- Output of a robot joint's drive: it joins gear, bearing and the next arm link. Six in each robot, 900 a year.
- Datum: the face toward the link, z = 0, with z into the drive.
- Link: recess 39 mm in diameter and 1 deep; six M3 screws on a 28 circle from 0°; one 4 mm dowel on a 22 circle at 210°.
- Bearing inner ring: bore 35, from z = 5 to 10. The face of the gear, or of a washer before it, lies at z = 10 and must clamp it.
- Gear: three 4 mm pins (loose dowels in two of the six drives, the gear's own at 3.96 mm in the other four) on the 22 circle at 90, 210 and 330°, reaching to about z = 5; three M3 threads at 30, 150 and 270°, screwed from the link's side with nothing proud of z = 0.
- A tube that turns with this part, 8 mm outside and 7 inside, leads wires through the middle from z = 3 inward. They twist as the joint turns.
- Peak torque 34 N m.

Torque comes in through three pins: 34 / (3 × 0.011) = 1,030 N each. On 4.6 mm of length and 4 mm of diameter that is 56 MPa on the hole's wall, so I take 7075, which also gives the six M3 threads a strong body. The holes are reamed to 3.98 mm, which grips loose dowels and lets the gear's own pins slide in, and go right through; the one at 210° takes the link's dowel from the other end.

Bearing seat and link pilot must share one axis, so the part is turned: 38.96 mm for the pilot, 35.01 for the seat, with a shoulder at z = 5. It ends at 9.8 mm, 0.2 short of the clamping face, so the gear's three screws squeeze the bearing ring. Their heads sink into counterbores 3.5 mm deep.

The tube stops on a small shoulder in the bore. In front of it the hole flares from 7 to 13 mm, so the twisting wires meet no edge.

CAD program (CadQuery, mm):

```python
"""Output flange."""

import cadquery as cq

OUTPUT_PILOT = 39
OUTPUT_BORE = 35  # crossed rollers
BEARING_Z = 5
BEARING_END = 10
NIP = 0.2  # left open beside each ring of an output bearing, so that the screws clamp the ring
FLANGE_SCREW_Z = 3.5  # the depth of the counterbores
TUBE_D = 8
TUBE_Z = 3
OUTPUT_PCD = 28
CARRIER_PCD = 22
DOWEL_D = 4
SLIP = 0.04
TIGHT = 0.02


def turned(*profile):
    """A profile of (diameter, z), revolved about Z."""
    half = [(d / 2, z) for d, z in profile]
    return cq.Workplane("XZ").polyline(half).close().revolve(360, (0, 0), (0, 1))


def flange_blank():
    pilot, seat = OUTPUT_PILOT - SLIP, OUTPUT_BORE + TIGHT / 2
    end = BEARING_END - NIP
    outside = [(pilot, BEARING_Z), (seat, BEARING_Z), (seat, end - 0.4), (seat - 0.8, end)]
    mouth = [(TUBE_D - 1, TUBE_Z), (TUBE_D - 1, 2.4), (8, 1.2), (10, 0.4), (13, 0)]  # flared for the lead, behind the tube's shoulder
    return turned((pilot - 0.6, 0), (pilot, 0.3), *outside, (TUBE_D + 0.6, end), (TUBE_D, end - 0.3), (TUBE_D, TUBE_Z), *mouth)


result = (
    flange_blank()
    .copyWorkplane(cq.Workplane("XY"))
    # output screws
    .polarArray(OUTPUT_PCD / 2, 0, 360, 6)
    .circle(3 / 2)
    .cutBlind(BEARING_END)
    # carrier pins
    .polarArray(CARRIER_PCD / 2, 90, 360, 3)
    .circle((DOWEL_D - TIGHT) / 2)
    .cutBlind(BEARING_END)
    # carrier screws
    .polarArray(CARRIER_PCD / 2, 30, 360, 3)
    .circle(3.4 / 2)
    .cutBlind(BEARING_END)
    .polarArray(CARRIER_PCD / 2, 30, 360, 3)
    .circle(6 / 2)
    .cutBlind(FLANGE_SCREW_Z)
)
```
